The palm frame is the backbone of a robotic hand, 200 a year. Datum: underside of the wrist ring; x across, y to the back, z up.

- Wrist: a groove from y 6.95 to 14.05, floor at z 17; M3 screws from below at x ±5.5 and ±11.5.
- Four finger modules, 11 mm wide, exchanged from above. Knuckle axes: y 4.5; x -29, -9.7, 9.7, 29; z 101.5, 106, 104.5, 98.5; fanned -7, -2, 3, 8°. Each back lies 6.7 behind its axis, with M2 threads 14.5 and 21 below it and a 2.5 mm stop pin 9.8 below it. Motors, 12 mm across, reach 76 below and 6.6 behind.
- Control board: underside at y 14.6, M2 screws at x ±20.3, z 52.5 and 78.2. It needs cooling.
- Cover screws, M2, pass through at (±18.2, 86) and (0, 21.5).
- Motor leads cross from front to back.

One finger can load its module with 5.3 N m tipping its top backward, when it is open and 67 N pushes its pad back. The same load on the first segment of a closed finger gives 66 N upward and 1.8 N m.

Four fingers must come out singly and go back to the same place, so each gets a groove with a positive stop. The frame is milled from 6061 plate, 7 mm thick to fill the wrist groove, and anodised. Aluminium also takes the board's heat.

The grooves are 11.1 mm wide and 4.2 mm deep, which leaves a 2.8 mm floor. Their walls keep a finger from twisting, and a flared mouth leads it in. A slot in each floor ends where the stop pin lands. Below, the motors lie in the same grooves.

The module tips about the frame's top edge, 8.5 mm below the knuckle. The two screws then have levers of 6 and 12.5 mm, and with the finger open the lower one takes 5,300 x 12.5 / 192 = about 345 N. On the 2.07 mm² of an M2 thread that is about 167 MPa, where even A2-70 stainless yields only at 450. With the finger closed it takes 1,790 x 12.5 / 192 = about 120 N, and the 66 N upward adds 33 N of shear to each. So two countersunk screws are enough.

Four bosses, 0.6 mm high, carry the board and leave a gap for a heat pad. Two 18 x 13 mm windows pass the leads.

The part in CadQuery (millimetres):

```python
"""Palm frame."""

import cadquery as cq

SLIDE_GAP = 0.05  # a side, between cut metal faces
LINK_PIN_D = 2.5
CLEAR = {1.6: 1.8, 2: 2.2, 2.5: 2.8, 3: 3.4}  # clearance holes by thread
PITCH = {1.6: 0.35, 2: 0.4, 2.5: 0.45, 3: 0.5, 4: 0.7}
SUNK_HEAD = {1.6: 3, 2: 4.48, 3: 6.72}  # ISO 7046 and ISO 10642: across
SEAT_Z = 17
KNUCKLE_X, KNUCKLE_Z, FAN = (-29, -9.7, 9.7, 29), (101.5, 106, 104.5, 98.5), (-7, -2, 3, 8)
KNUCKLE_Y = 4.5
BLOCK_W = 11
BLOCK_BACK = 6.7
BLOCK_SCREWS = (-14.5, -21)
CRADLE_PIN_AT = -9.8
SHELL_SCREWS = ((-18.2, 86), (18.2, 86), (0, 21.5))
FRAME_FRONT, FRAME_FLOOR, FRAME_BACK, BOARD_RISE = 7, KNUCKLE_Y + BLOCK_BACK, 14, 0.6
FRAME_SIDE, FRAME_DROP = ((19.6, SEAT_Z), (23.9, 21.3), (27.2, 25.6), (32, 42), (34.5, 66)), 8.5
CRADLE_L, CRADLE_R, CRADLE_LEAD_IN = 77.5, 2.2, 0.5
CRADLE_FLARE = ((-BLOCK_W / 2, -12), (BLOCK_W / 2, -12), (BLOCK_W / 2 + 1.5, 0), (-BLOCK_W / 2 - 1.5, 0))
WINDOW, WINDOWS_AT = (18, 13, 3), ((-12.5, 30), (12, 28.3))
FOOT_SCREWS, FOOT_TAPPED = (-11.5, -5.5, 5.5, 11.5), 7.5
BOARD_Z = 60
BOARD_SCREWS, BOARD_BOSS_D = [(x, y) for x in (-20.3, 20.3) for y in (-7.5, 18.2)], 4.4


def inset(outline, by):
    wide, deep, radius = outline
    return wide - 2 * by, deep - 2 * by, radius - by


def rounded(wide, deep, radius):
    """A rectangle with round corners."""
    return cq.Sketch().rect(wide, deep).vertices().fillet(radius).reset()


def round_body(*steps):
    """A solid turned about Z through (diameter, z) points."""
    points = [(0, steps[0][1]), *[(d / 2, z) for d, z in steps], (0, steps[-1][1])]
    return cq.Workplane("XZ").polyline(points).close().revolve(360, (0, 0), (0, 1))


def tapped_hole(d, depth):
    """A blind thread from z = 0 down, with the tap drill's hole under it."""
    core, floor = d - PITCH[d], -depth - 2 * PITCH[d]
    return round_body((d, 1), (d, -depth), (core, -depth), (core, floor), (0.01, floor - 0.3 * core))


def sunk_hole(d, depth):
    """Clearance and a 90 degree seat for a countersunk head that is flush at z = 0."""
    return round_body((SUNK_HEAD[d] + 1, 0.5), (CLEAR[d], (CLEAR[d] - SUNK_HEAD[d]) / 2), (CLEAR[d], -depth))


MODULES = [cq.Location((x, KNUCKLE_Y, z), (0, fan, 0)) for x, z, fan in zip(KNUCKLE_X, KNUCKLE_Z, FAN)]  # in the hand
CONTROL_BOARD = cq.Plane(origin=(0, FRAME_BACK + BOARD_RISE, BOARD_Z), xDir=(-1, 0, 0), normal=(0, 1, 0))  # in the hand
FRAME_MIDDLE = (FRAME_FRONT + FRAME_BACK) / 2


def backward(x, y, z):
    """Turns Z towards the back of the hand."""
    return cq.Location((x, y, z), (-90, 0, 0))


def cradle():
    """The room of a finger in the frame, below z = 0: chamfered edges, a flared mouth, and the notch that stops the block's pin."""
    outline, deep = (BLOCK_W + 2 * SLIDE_GAP, 2 * CRADLE_L, CRADLE_R), FRAME_FLOOR - FRAME_FRONT
    lead_in = cq.Workplane("XY").placeSketch(
        rounded(*inset(outline, -CRADLE_LEAD_IN)),
        rounded(*outline).moved(cq.Location((0, 0, -CRADLE_LEAD_IN))),
    ).loft()
    room = cq.Workplane("XY").placeSketch(rounded(*outline)).extrude(-deep)
    flare = cq.Workplane("XY").polyline(CRADLE_FLARE).close().extrude(-deep)
    notch_w = LINK_PIN_D + SLIDE_GAP
    notch = (
        cq.Workplane("XY")
        .slot2D(2 * abs(CRADLE_PIN_AT) + notch_w, notch_w, 90)
        .extrude(FRAME_FRONT - FRAME_BACK)
    )
    return room.union(flare).union(lead_in).union(notch)


top = [(x, z - FRAME_DROP) for x, z in zip(KNUCKLE_X, KNUCKLE_Z)]
edge = FRAME_SIDE[-1][0]
corners = [
    *FRAME_SIDE,
    (edge, top[-1][1] - 2.5),
    *top[::-1],
    (-edge, top[0][1] - 2.5),
    *[(-x, z) for x, z in FRAME_SIDE[::-1]],
]
outline = cq.Sketch().polygon([*corners, corners[0]]).vertices().fillet(2).reset()
frame = (
    cq.Workplane("XZ", origin=(0, FRAME_FRONT, 0))
    .placeSketch(outline)
    .extrude(FRAME_FRONT - FRAME_BACK)
)
frame = frame.cut(
    cq.Workplane("XZ", origin=(0, FRAME_FRONT, 0))
    .pushPoints(WINDOWS_AT)
    .placeSketch(rounded(*WINDOW))
    .extrude(FRAME_FRONT - FRAME_BACK)
)

room = cradle().val()
for module in MODULES:
    frame = frame.cut(
        cq.Workplane(obj=room.moved(module * cq.Location((0, FRAME_FRONT - KNUCKLE_Y, 0), (90, 0, 0))))
    )

frame = frame.union(
    cq.Workplane(CONTROL_BOARD).pushPoints(BOARD_SCREWS).circle(BOARD_BOSS_D / 2).extrude(-BOARD_RISE)
)
frame = frame.cut(
    cq.Workplane(CONTROL_BOARD).pushPoints(BOARD_SCREWS).circle(2 / 2).extrude(-FRAME_BACK)  # M2
)

block_screw = sunk_hole(2, 4).val()
for module in MODULES:
    for z in BLOCK_SCREWS:
        frame = frame.cut(
            cq.Workplane(obj=block_screw.moved(module * backward(0, FRAME_BACK - KNUCKLE_Y, z)))
        )

frame = frame.cut(
    cq.Workplane("XZ", origin=(0, FRAME_MIDDLE, 0))
    .pushPoints(SHELL_SCREWS)
    .circle(CLEAR[2] / 2)
    .extrude(FRAME_BACK / 2, both=True)
)

foot_screw = tapped_hole(3, FOOT_TAPPED).val()
for x in FOOT_SCREWS:
    frame = frame.cut(
        cq.Workplane(obj=foot_screw.moved(cq.Location((x, FRAME_MIDDLE, SEAT_Z), (0, 180, 0))))
    )

result = frame
```
